To keep a robot's sliding handle out while someone pushes it, a pawl swings inside each of its two rods. The 4 mm pivot pin is the datum. The rod's slot is 5.5 mm wide and runs from 115 mm inward to 99 mm outward; its roof lies 7.5 mm up and the rod's underside 5.5 mm down. From 55.5 mm inward the roof is open. There the pawl must slide under a guide wall 10.7 mm up, and rise behind the wall's end once that is 113 mm inward of the pin. A 4 mm spring, 60 mm outward, pushes down with 4.5 N from 2.5 mm above the pin. One finger under the rod must release it, near the slot's outer end. The push is 79 N along each rod, and 1,600 are needed a year.

One flat lever does the locking and the releasing, so it can be laser-cut from 5 mm stainless sheet, with only the 4.1 mm pin hole drilled. In the 5.5 mm slot it has 0.25 mm a side.

The nose's face lies 111 mm from the pin, so it is free 2 mm before the handle reaches its stop, and tolerances can't keep it from rising. A swing of 4° lifts it by over 7 mm. The push meets it above the pin, and so turns it further up, not out.

At the roof's edge the 7 mm deep bar takes 79 N × 11 mm, which is 21 MPa over 41 mm³. The trigger ends 96 mm outward and stands 0.8 mm proud of the rod, and some 7 mm once the nose is up, where a finger finds it. Against the spring it needs about 4.5 × 60 / 96 = 2.8 N when nearly flush. A notch keeps the spring in place.

The part in CadQuery (millimetres):

```python
"""Handle pawl. Its nose rides under the guide's upper wall and springs up beyond the guide's end when the handle is right out; a finger on its trigger, beside the grip, draws it in.

x runs outward along the rod and z up from the rod's middle line; the pivot pin lies at x = -60, z = -2.5.
"""

from math import radians, tan
import cadquery as cq

ROD_W = 25
ROD_H = 16
HANDLE_TRAVEL = 113
GUIDE_S = (-235, -60)
LOCK_T = 5
LOCK_PIN = (4, 24)
LOCK_PIVOT = (-60, -2.5)
LOCK_BOSS = 10
LOCK_BAR, LOCK_NOSE, LOCK_OVERTRAVEL, LOCK_TRIGGER = (-6, 1), 6, 2, (36, 0.8)  # its edges; its nose, which is clear of the guide so far before the stop; its trigger's end, proud of the rod
LOCK_ROOF = 5
LOCK_SWING = (-0.5, 4)
LOCK_SPRING_S = 0
LOCK_SPRING = (4, 0.4, 6.5)

LOCK_SPRING_Z = LOCK_BAR[1] - 1  # the floor of its notch in the pawl
GUIDE_SLOT = (ROD_H + 0.4, ROD_W + 1.2)

(s, z), (low, high), (end, proud), r, seat = LOCK_PIVOT, LOCK_BAR, LOCK_TRIGGER, LOCK_BOSS / 2, LOCK_SPRING[0] / 2 + 0.5
tip, top = GUIDE_S[1] - HANDLE_TRAVEL + LOCK_OVERTRAVEL, GUIDE_SLOT[0] / 2
heel = LOCK_ROOF + (end - s) * tan(radians(LOCK_SWING[0]))

pawl = (
    cq.Workplane("XZ")
    .polyline([
        (tip, low), (s, z - r), (end, -ROD_H / 2 - proud), (end, heel), (end - 6, heel), (end - 9, high),
        (LOCK_SPRING_S + seat, high), (LOCK_SPRING_S + seat, LOCK_SPRING_Z), (LOCK_SPRING_S - seat, LOCK_SPRING_Z), (LOCK_SPRING_S - seat, high),
        (s + 2 * r, high), (s + r, z + r), (s - r, z + r), (s - 2 * r, high), (tip + LOCK_NOSE, high), (tip + LOCK_NOSE, top), (tip, top)])
    .close()
    .moveTo(s, z)
    .circle((LOCK_PIN[0] + 0.1) / 2)
    .extrude(LOCK_T / 2, both=True)
)
for u, v, radius in [(end, -ROD_H / 2 - proud, 2), (tip + LOCK_NOSE, high, 1), (tip + LOCK_NOSE, top, 2)]:
    pawl = pawl.edges("|Y").edges(cq.selectors.NearestToPointSelector((u, 0, v))).fillet(radius)

result = pawl
```
